Front panel of a soft serve freezer's chassis. It closes an opening in the wall of the serving chamber. Datum: the freezing cylinder's axis at the panel's front face, x right, z up.

- Wall opening: 406 mm wide, top edge at z 388. The panel covers its edges from behind.
- Chassis floor at z −366.5, welded on. A deck for the mix tank is welded behind it at z 110.
- Cylinder: 106 mm outside, passing through. Four M8 studs on a 110 mm square clamp the panel to its flange, with a 5 mm acetal plate in between that keeps the flange's cold from the panel.
- Two brackets on the front, z 164 to 375, carry a valve actuator: at worst 400 N vertically, 70 mm in front.
- UV lamp: two 3.5 mm tapping screws at x 150, z −45 and 145.
- Grommets for 22 mm holes: three at x 185, z 15, 45 and 75; one at x 150, z 365.
- Splashed with mix, washed daily. 200 a year.

Daily washing and splashed mix call for stainless 304. I use 1.5 mm sheet and get the stiffness from folds: 24 mm flanges run back along both sides and the top.

The panel is 430 mm wide and reaches from the chassis floor to z 400, so it overlaps the wall's opening by 12 mm at the sides and top. The side flanges stop short of the top one, so the corners can be folded.

The cylinder passes a 107 mm hole and doesn't touch the panel. The studs have 9 mm holes.

The actuator's 400 N at 70 mm is 28 N m. Over the brackets' 211 mm that is about 130 N in and out at their ends. The top flange stiffens the upper end, and the tank's deck is 54 mm below the lower one. Local give there is to be tested.

It is laser-cut, folded, welded and passivated.

CAD program (build123d, mm):

```python
"""Freezer front."""

import math
from build123d import *

X, Y, Z = (1, 0, 0), (0, 1, 0), (0, 0, 1)
CLEAR = {2: 2.4, 3: 3.4, 4: 4.5, 5: 5.5, 6: 6.6, 8: 9, 10: 11}  # ISO 273 medium clearance holes
PILOT = {3.5: 2.7, 4.2: 3.2}  # pilot holes for tapping screws


def both(v):
    return -v, v


def grid(us, vs):
    return [(u, v) for u in us for v in vs]


def square(side, other=None):
    return grid(both(side / 2), both((other or side) / 2))


def row(count, pitch, middle=0):
    return [middle + (k - (count - 1) / 2) * pitch for k in range(count)]


def polar(radius, angle, about=(0, 0)):
    return about[0] + radius * math.cos(math.radians(angle)), about[1] + radius * math.sin(math.radians(angle))


def moved(points, to=(0, 0), angle=0):
    """A pattern turned about its middle and set down at another place."""
    return [polar(math.hypot(u, v), math.degrees(math.atan2(v, u)) + angle, to) for u, v in points]


DECK_Z, DECK_T = 560, 1.5
DECK_TOP = DECK_Z + DECK_T
GROMMET_HOLE = 22
FREEZER_Z = 930
BASE_T = 2
BASE_Z = DECK_TOP + BASE_T - FREEZER_Z
PANEL_W, PANEL_TOP, PANEL_T, PANEL_LIP, PANEL_LEAD_AT = 430, 400, 1.5, 24, (150, 365)
BARREL_D = 106
HEAD_STUDS = square(110)
HOSES_AT = grid([185], row(3, 30, 45))
UV_AT, UV_SCREWS = (150, 50), grid([0], both(95))
PLANES, WAYS = {"x": Plane.YZ, "y": Plane.XZ, "z": Plane.XY}, {"x": X, "y": Y, "z": Z}


def across(axis, at=0):
    """The sketch plane square to an axis. Its two coordinates are the other axes, in the order x, y, z."""
    return PLANES[axis].offset(-at if axis == "y" else at)


def holes(axis, points, d, start, end, mode=Mode.SUBTRACT):
    with BuildSketch(across(axis, start)) as circles:
        with Locations(*points):
            Circle(d / 2)
    extrude(circles.sketch, amount=end - start, dir=WAYS[axis], mode=mode)


O = [(0, 0)]


def strip(plane, points, t, radii=None):
    """Section of bent sheet. One face follows the points and the metal lies to their left; radii are inside, t if not given."""
    near = [Vector(p) for p in points]
    lefts = [Vector(Z).cross((b - a).normalized()) for a, b in zip(near, near[1:])]
    far = [p + (a + b) * (t / (1 + a.dot(b))) for p, a, b in zip(near, lefts[:1] + lefts, lefts + lefts[-1:])]
    with BuildSketch(plane) as section:
        Polygon(*near, *far[::-1], align=None)
        for k, r in enumerate(radii or [t] * (len(points) - 2), 1):
            inside, outside = (far[k], near[k]) if lefts[k - 1].cross(lefts[k]).Z > 0 else (near[k], far[k])
            fillet(section.vertices().sort_by_distance(inside)[0], r)
            fillet(section.vertices().sort_by_distance(outside)[0], r + t)
    return section.sketch


half, t = PANEL_W / 2, PANEL_T
with BuildPart() as front:
    extrude(strip(across("z", BASE_Z), [(-half, PANEL_LIP), (-half, 0), (half, 0), (half, PANEL_LIP)], t), amount=PANEL_TOP - 2 * t - 1 - BASE_Z, dir=Z)
    extrude(strip(across("x"), [(PANEL_LIP, PANEL_TOP), (0, PANEL_TOP), (0, 0)], t), amount=half - 2 * t - 1, both=True)
    holes("y", O, BARREL_D + 1, 0, t)
    holes("y", HEAD_STUDS, CLEAR[8], 0, t)
    holes("y", moved(UV_SCREWS, UV_AT), PILOT[3.5], 0, t)
    holes("y", HOSES_AT + [PANEL_LEAD_AT], GROMMET_HOLE, 0, t)

result = front.part
```
